- Carries a tilting camera in a drone's hinged nose and, with the nose shut, keeps the battery on its foam seat.
- Measure from the two mounting faces in the nose: M2 threads at x ±18, screws driven from behind. The faces are the ends of two bosses, 6 mm across, which run forward past the tilt axis and are 6.5 mm across there.
- Tilt axis: along x, 15 mm ahead of those faces. The camera is 19 mm wide, has M2 threads in its sides and reaches 7 mm behind the axis.
- A rubber washer, 7 mm across and 1 mm thick, goes on each side of the camera. Squeezed, the two must hold about 0.1 N m.
- The strapped pack's front face is 42 mm behind the mounting faces when the pack is pressed 1.5 mm into its foam, as it must be with the nose shut. Its leads and balance plug fill the middle, up to 10 mm above and below the axis.
- A 1.5 mm camera lead needs guiding near x 5, y −18, between 20 and 26 mm behind the faces.
- The nose is about 50 mm across inside at the mounting faces.
- 300 per year.

Two cheeks pointing forward, two legs pointing back and a lead clip make an awkward shape to mould, so it is printed in PA12 powder.

The base is a plate 46 × 10 × 3 mm, doubled to 6 mm between the screws, where the legs push on it. The cheeks are 2 mm thick with 1.5 mm fillets at their roots. They stand 20.7 mm apart, which leaves 0.85 mm a side for a 1 mm washer. Two screws in the camera's M2 threads are both pivot and clamp.

The legs spread to 16 mm above and below the axis, so they straddle the leads and the balance plug. They end 42 mm behind the mounting faces, so shutting the nose presses the strapped pack 1.5 mm into its foam, and they stop it from coming forward.

The clip is a slit sleeve with a 2 mm bore and a 1.2 mm mouth. The 1.5 mm lead is pressed in, then slides freely as the nose swings.

CAD program (FreeCAD, mm):

```python
"""Camera bracket. Z points forward and Y up; z = 0 is the back of the plate at its screws, so the mounting faces are at z = 3.
PIVOT_Z, TAB_END_Z and NOSE_CLIP are stations along the fuselage, where z = 0 lies at BRACKET_Z."""

import FreeCAD as App
import Part
from FreeCAD import Vector

LEAD_IN = 0.4
BOSS_D = 6
M2_CLEAR = 2.2
TAB_END_Z = 144
CLIP_D, CLIP_BORE, CLIP_MOUTH = 5, 2, 1.2  # the clip guides the camera's lead between the hinge and the camera
NOSE_CLIP = (5, -18, 160)
NOSE_CLIP_L = 6
PIVOT_Z = 201
CAMERA_W = 19
FRICTION_GAP = 0.85
BRACKET_Z, BRACKET_T, BRACKET_W, BRACKET_HOLES, CHEEK_T = 183, 3, 10, 36, 2
FORK_Y, FORK_W, FORK_T, FORK_KNEE = 16, 6, 4, 12  # the bracket's two legs straddle the battery's leads and hold the pack down
BATTERY_L = 78
STRAP_T = 1.5
BATTERY_Z = TAB_END_Z - STRAP_T - BATTERY_L


def lead_clip(length, slit):
    """A sleeve with flared ends and a slit toward the given angle: the camera's lead is pressed in, and slides in it."""
    r = CLIP_BORE / 2
    clip = Part.makeCylinder(CLIP_D / 2, length)
    clip = clip.cut(Part.makeCylinder(r, length))
    clip = clip.cut(Part.makeCone(r + LEAD_IN, r, LEAD_IN))
    clip = clip.cut(Part.makeCone(r, r + LEAD_IN, LEAD_IN, Vector(0, 0, length - LEAD_IN)))
    mouth = Part.makeBox(CLIP_D, CLIP_MOUTH, length, Vector(0, -CLIP_MOUTH / 2, 0))
    mouth.rotate(Vector(0, 0, 0), Vector(0, 0, 1), slit)
    return clip.cut(mouth)


height, inside = PIVOT_Z - BRACKET_Z, CAMERA_W / 2 + FRICTION_GAP
end, half = BRACKET_HOLES / 2, BRACKET_W / 2

plate = Part.Face(Part.Wire([
    Part.LineSegment(Vector(-end, -half, 0), Vector(end, -half, 0)).toShape(),
    Part.Arc(Vector(end, -half, 0), Vector(end + half, 0, 0), Vector(end, half, 0)).toShape(),
    Part.LineSegment(Vector(end, half, 0), Vector(-end, half, 0)).toShape(),
    Part.Arc(Vector(-end, half, 0), Vector(-end - half, 0, 0), Vector(-end, -half, 0)).toShape(),
])).extrude(Vector(0, 0, BRACKET_T))

cheeks = []
for x in (inside, -inside - CHEEK_T):
    cheek = Part.Face(Part.Wire([
        Part.LineSegment(Vector(x, -half, height), Vector(x, -half, 0)).toShape(),
        Part.LineSegment(Vector(x, -half, 0), Vector(x, half, 0)).toShape(),
        Part.LineSegment(Vector(x, half, 0), Vector(x, half, height)).toShape(),
        Part.Arc(Vector(x, half, height), Vector(x, 0, height + half), Vector(x, -half, height)).toShape(),
    ])).extrude(Vector(CHEEK_T, 0, 0))
    cheeks.append(cheek.cut(Part.makeCylinder(M2_CLEAR / 2, CHEEK_T, Vector(x, 0, height), Vector(1, 0, 0))))

bracket = plate.multiFuse(cheeks).removeSplitter()
roots = [e for e in bracket.Edges if abs(e.CenterOfMass.z - BRACKET_T) < 0.01 and e.BoundBox.XLength < 0.01]
bracket = bracket.makeFillet(1.5, roots)
for x in (-end, end):
    bracket = bracket.cut(Part.makeCylinder(M2_CLEAR / 2, BRACKET_T, Vector(x, 0, 0)))

# the fork
foot, outside = BATTERY_Z + BATTERY_L + STRAP_T - BRACKET_Z, FORK_Y + FORK_T
leg = [(half, -BRACKET_T), (FORK_Y, -FORK_KNEE - BRACKET_T), (FORK_Y, foot), (outside, foot), (outside, -FORK_KNEE), (half, BRACKET_T)]
outline = leg + [(-y, z) for y, z in reversed(leg)]
points = [Vector(-FORK_W / 2, y, z) for y, z in outline + outline[:1]]
fork = Part.Face(Part.makePolygon(points)).extrude(Vector(FORK_W, 0, 0))

# stiffens the plate between its screws
rib_l = BRACKET_HOLES - BOSS_D
rib = Part.makeBox(rib_l, BRACKET_W, BRACKET_T, Vector(-rib_l / 2, -half, -BRACKET_T))

clip = lead_clip(NOSE_CLIP_L, 0).translated(Vector(*NOSE_CLIP) - Vector(0, 0, BRACKET_Z))

result = bracket.multiFuse([fork, rib, clip]).removeSplitter()
Part.show(result)
```
